Please design the barrel in which the piston of a small air cylinder slides. Take the rear head's shoulder as zero.

The tube stands between that shoulder and the front head's, at 28.2 mm, in seats of 28.575 mm. Other pieces hold the heads apart, so the tube must never be clamped. It is pushed through two O-rings, 28 x 1.2, which sit at 7.5 and 24.1 mm in grooves of 30.4 mm diameter.

The piston is 26.67 mm across and enters from the rear. Its O-ring, 21.89 x 2.62 on a 22.3 mm root, runs between 1.65 and 17.5 mm and should be squeezed by about a tenth.

Pressure reaches 13.8 bar. The air is damp and not oiled. A million strokes are wanted, and 4,000 tubes a year.

A tenth of squeeze on the piston's ring puts the bore at 26.97 mm. The seats allow 28.525 mm outside, so the wall is 0.78 mm. Hoop stress at 13.8 bar is 1.38 × 13.5 / 0.78 = 24 MPa, little for stainless.

Drawn 304 tube of 1-1/8 × 0.035 inch is close to both diameters. It is parted, ground outside to enter every seat, and honed inside for the seal. It stands damp air without a coating that could wear.

The length of 27.9 mm leaves 0.3 mm of end play, so the heads cannot clamp it.

Both ends have chamfers 0.8 mm long at 20 degrees, inside and out. They open the mouth to 27.55 mm, just over the piston ring's 27.5, and narrow the nose to 27.94 mm, under the 28 mm rings in the heads. No ring meets a square edge. A rim of about 0.2 mm is left at each end, so the tubes need care in handling.

The model, in build123d:

```python
"""Tube. Both ends lead in: outside for the tube seals, inside for the piston seal."""

import math
from build123d import *

INCH = 25.4
HEAD_T = INCH / 2
GAP = 12.8                      # between the heads; the spacers set it
LEAD_ANGLE = 20                 # of the chamfers at the tube's ends, from its axis
BORE = 26.97
SEAT_D = 9 / 8 * INCH
TUBE_D = SEAT_D - 0.05          # ground, so that every tube enters its seats
TUBE_LEAD = 0.8                 # length of the chamfers at its ends; each is higher than the squeeze of the seal that it meets
TUBE_PLAY = 0.3                 # end play, so that the screws clamp the spacers only
REAR_SHOULDER_Z = 3.3
FRONT_Z = HEAD_T + GAP          # the front head's inner face, from the rear head's outer face
FRONT_SHOULDER_Z = 6
TUBE_L = FRONT_Z + FRONT_SHOULDER_Z - REAR_SHOULDER_Z - TUBE_PLAY
LEAD_SLOPE = math.tan(math.radians(LEAD_ANGLE))

inner, outer, lead = BORE / 2, TUBE_D / 2, TUBE_LEAD * LEAD_SLOPE
with BuildPart() as tube:
    with BuildSketch(Plane.XZ):
        Polygon((inner + lead, 0), (outer - lead, 0), (outer, TUBE_LEAD), (outer, TUBE_L - TUBE_LEAD), (outer - lead, TUBE_L),
                (inner + lead, TUBE_L), (inner, TUBE_L - TUBE_LEAD), (inner, TUBE_LEAD), align=None)
    revolve(axis=Axis.Z)

result = tube.part
```
